In a walking trainer the patient's shoe stands on a metal foot plate. We want a soft layer between the two that also protects two flat force sensors.

The plate's flat floor is 103 mm wide between the bends of its side walls. Ahead of the walls it goes on as a tongue 101 mm wide, with 22 mm corner radii. From the ankle axis the floor runs 100 mm back and 140 mm forward. The sensors are 18 mm across and 0.4 mm thick, on the centre line at 100 mm ahead and 55 mm behind; their flat leads leave at the heel. They must feel the shoe's load through the layer.

Up to 500 N per foot. One shape must serve left and right. 200 a year.

A flat piece of foam cut from sheet is enough, stuck to the floor over the sensors. It is 3 mm thick: several times the sensors' 0.4 mm, so the shoe doesn't feel them as lumps, yet thin enough to pass the load on to them nearly straight below.

The outline is 101 mm wide and 239 mm long. That leaves 1 mm to the bend on each side, so the edges don't ride up the walls, and it ends flush with the tongue at the toe. The toe corners follow the tongue's 22 mm radius; the heel corners have 6 mm.

The shape is symmetrical about its centre line, so one cutting pattern serves both feet. There are no holes or slots, because the leads leave underneath at the heel.

CAD program (build123d, mm):

```python
"""Insole."""

import math
from build123d import *

FOOT_W = 125
FOOT_HEEL = 100
FOOT_TOE = 140
INSOLE_T = 3
SOLE_INSET = 12
UP = (0, 0, 1)


def rounded_path(corners, aside=0):
    """Lines and arcs through corners (x, y) or (x, y, radius), moved aside to the left."""
    points = [Vector(*c[:2]) for c in corners]
    ways = [(b - a).normalized() for a, b in zip(points, points[1:])]
    left = [Vector(-w.Y, w.X) for w in ways]
    edges, here = [], points[0] + left[0] * aside
    for k in range(1, len(points) - 1):
        turn = math.atan2(ways[k - 1].cross(ways[k]).Z, ways[k - 1].dot(ways[k]))
        radius, hand = corners[k][2], math.copysign(1, turn)
        centre = points[k] - ways[k - 1] * radius * math.tan(abs(turn) / 2) + left[k - 1] * radius * hand
        arc = [centre + n * (aside - radius * hand) for n in (left[k - 1], (left[k - 1] + left[k]).normalized(), left[k])]
        edges += [Edge.make_line(here, arc[0]), Edge.make_three_point_arc(*arc)]
        here = arc[2]
    return edges + [Edge.make_line(here, points[-1] + left[-1] * aside)]


def outline(corners):
    """A flat shape from corners (x, y, radius)."""
    start = [(a + b) / 2 for a, b in zip(corners[0][:2], corners[-1][:2])]
    return Face(Wire(rounded_path([start, *corners, start]))).clean()


def sole_outline(inset):
    half = FOOT_W / 2 - inset
    return outline([(half, FOOT_HEEL - 1, 6), (-half, FOOT_HEEL - 1, 6), (-half, -FOOT_TOE, 22), (half, -FOOT_TOE, 22)])


with BuildPart() as insole:
    extrude(sole_outline(SOLE_INSET), INSOLE_T, dir=UP)

result = insole.part
```
